Please design the iron core of a three-phase motor that runs at 3,000 rpm and gives 0.115 N m continuously.

Inside it turns a four-pole magnet rotor, 18 mm across, whose poles are already skewed against cogging. The magnet is 56 mm long and stands out of the core by 5.5 mm at one end and 0.5 mm at the other. Outside is a steel casing of 42 mm bore; the core slides in from the end.

Plastic brackets clamp both faces. Each has three lugs at 120°, 4 mm wide, between radii 19.8 and 20.9 mm, reaching 3 mm in. They stop the core from turning.

The coils are wound in place by a needle that needs a clear lane of 2.2 mm. Slot walls get 0.15 mm of insulating coat. We make 100,000 motors a year, one core each.

Four poles at 3,000 rpm reverse the field at 100 Hz, which 0.5 mm electrical steel handles without thinner, dearer sheet. One stamped outline, interlocked, makes the 50 mm stack. The skew is in the rotor, so the slots stay straight.

Six slots give two coils a phase. The bore is 19 mm, for an air gap of 0.5 mm. Slot mouths are 2.6 mm wide: less two coats of 0.15 mm, 2.3 mm remains for the needle.

Teeth are 5.6 mm wide. Each tooth's flux splits two ways in the yoke, so the yoke needs at least half of that, 2.8 mm; it has 2.95 mm. The three keyways would thin it to 1.8 mm. They therefore lie behind teeth, which are wider than the 4 mm keyways. Even there, only 2.2 mm of iron is left between the corners of keyway and slot, 0.6 mm short of the 2.8 mm. The split is even only when a tooth is at its peak of 1.3 T; as the rotor turns on, one side carries up to 1/√3, or 0.58, of that peak flux. The full yoke then sees 1.3 × 0.58 × 5.6 / 2.95 = 1.4 T, and this pinch 1.3 × 0.58 × 5.6 / 2.2 = 1.9 T. It is about a millimetre long and takes some 20 ampere-turns, against 360 for 0.9 T across the air gap, so it can stay.

The outside is 41.9 mm, 0.1 mm under the casing's bore.

The part in CadQuery (millimetres):

```python
"""Stator core."""

import math

import cadquery as cq

SLIP = 0.05
CASING_BORE = 42
LUGS = 3
KEYWAY_W = 4
KEYWAY_R = 19.8
STACK = 50
STATOR_BORE = 19
SLOTS = 6
SLOT_R = 18
TOOTH_W = 5.6
SHOE_R = 10.5
SLOT_MOUTH = 2.6


def slots(inset, shoe):
    """The stator's slots with their mouths, drawn in by 'inset' at teeth and yoke and by 'shoe' behind the shoes."""
    return (
        cq.Sketch()
        .circle(SLOT_R - inset)
        .regularPolygon((SHOE_R + shoe) / math.cos(math.pi / SLOTS), SLOTS, mode="s")
        .parray(SHOE_R, 0, 360, SLOTS)
        .rect(SLOT_R, TOOTH_W + 2 * inset, mode="s")
        .reset()
        .parray(SHOE_R, 180 / SLOTS, 360, SLOTS)
        .rect(SLOT_R - SHOE_R, SLOT_MOUTH)
        .reset()
        .clean()
    )


core = (
    cq.Workplane("XY")
    .circle(CASING_BORE / 2 - SLIP)
    .circle(STATOR_BORE / 2)
    .extrude(STACK)
    .cut(cq.Workplane("XY").placeSketch(slots(0, 0)).extrude(STACK))
    .polarArray(KEYWAY_R + KEYWAY_W / 2, 0, 360, LUGS)
    .rect(KEYWAY_W, KEYWAY_W)
    .cutBlind(STACK)
)

result = core
```
